A rigid shell straps a prosthetic hand to the forearm, and something soft must lie between the two. Take the wrist axis as datum, with x negative toward the elbow.
- The shell runs from x = -12 to -99. Inside it is an arch with its top 23.8 mm above the axis: a flat 11 mm wide between two quarter rounds, then upright sides.
- Inner width: 54.4 mm at the front and 68 mm at the rear, widening in straight lines.
- Strap slots in the sides begin 1.4 mm below the point where the rounds end. They must stay open.
- The arm is 50 mm wide at x = -16 and 60 mm at x = -90.
- At full grip the arm presses upward with about 290 N, mostly near the front.
- Worn on skin all day; ten needed a year.

Foam sheet, self-adhesive, is enough: it spreads the pressure and can be peeled off and replaced. The shell's inside widens in straight lines, so the liner unrolls to a flat outline that is cut from sheet and rolled over a form.

I take 2 mm. That leaves 51 mm between the foam faces at x = -16, for a 50 mm arm. The liner stops 4 mm short of the shell at each end. It runs down over both rounds and 1 mm onto the upright sides, which ends it 0.4 mm above the strap slots. Whether 2 mm is soft enough near the front edge is for a day's wear to show.

The part in CadQuery (millimetres):

```python
"""Gauntlet liner."""

import math
import cadquery as cq

CUFF_FRONT, CUFF_REAR = -12, -99
CUFF_HALF, CUFF_TAPER = 29.4, 4.5   # half its width at the front; degrees a side
CUFF_TOP = 26
CUFF_FLAT = 5.5
CUFF_WALL = 2.2
FOAM, LINER_INSET, LINER_SIDE = 2, 4, 1
LINER_X = (CUFF_REAR + LINER_INSET, CUFF_FRONT - LINER_INSET)


def cuff_half(x):
    return CUFF_HALF + (CUFF_FRONT - x) * math.tan(math.radians(CUFF_TAPER))


def cuff_shoulder(x):
    """The height at which the gauntlet's arch runs into its flat side."""
    return CUFF_TOP - (cuff_half(x) - CUFF_FLAT)


def cuff_section(x, outer, inner, side):
    """The gauntlet's U at x, between two offsets from its outside, with sides that hang so far."""
    z, radius = cuff_shoulder(x), cuff_half(x) - CUFF_FLAT
    ro, ri = radius + outer, radius + inner
    mid = math.sqrt(0.5)
    return (
        cq.Workplane("YZ", origin=(x, 0, 0))
        .moveTo(-CUFF_FLAT - ro, z - side)
        .lineTo(-CUFF_FLAT - ro, z)
        .threePointArc((-CUFF_FLAT - ro * mid, z + ro * mid), (-CUFF_FLAT, z + ro))
        .lineTo(CUFF_FLAT, z + ro)
        .threePointArc((CUFF_FLAT + ro * mid, z + ro * mid), (CUFF_FLAT + ro, z))
        .lineTo(CUFF_FLAT + ro, z - side)
        .lineTo(CUFF_FLAT + ri, z - side)
        .lineTo(CUFF_FLAT + ri, z)
        .threePointArc((CUFF_FLAT + ri * mid, z + ri * mid), (CUFF_FLAT, z + ri))
        .lineTo(-CUFF_FLAT, z + ri)
        .threePointArc((-CUFF_FLAT - ri * mid, z + ri * mid), (-CUFF_FLAT - ri, z))
        .lineTo(-CUFF_FLAT - ri, z - side)
        .close()
        .val()
    )


sections = [cuff_section(x, -CUFF_WALL, -CUFF_WALL - FOAM, LINER_SIDE) for x in LINER_X]

result = cq.Workplane(obj=cq.Solid.makeLoft(sections, True))
```
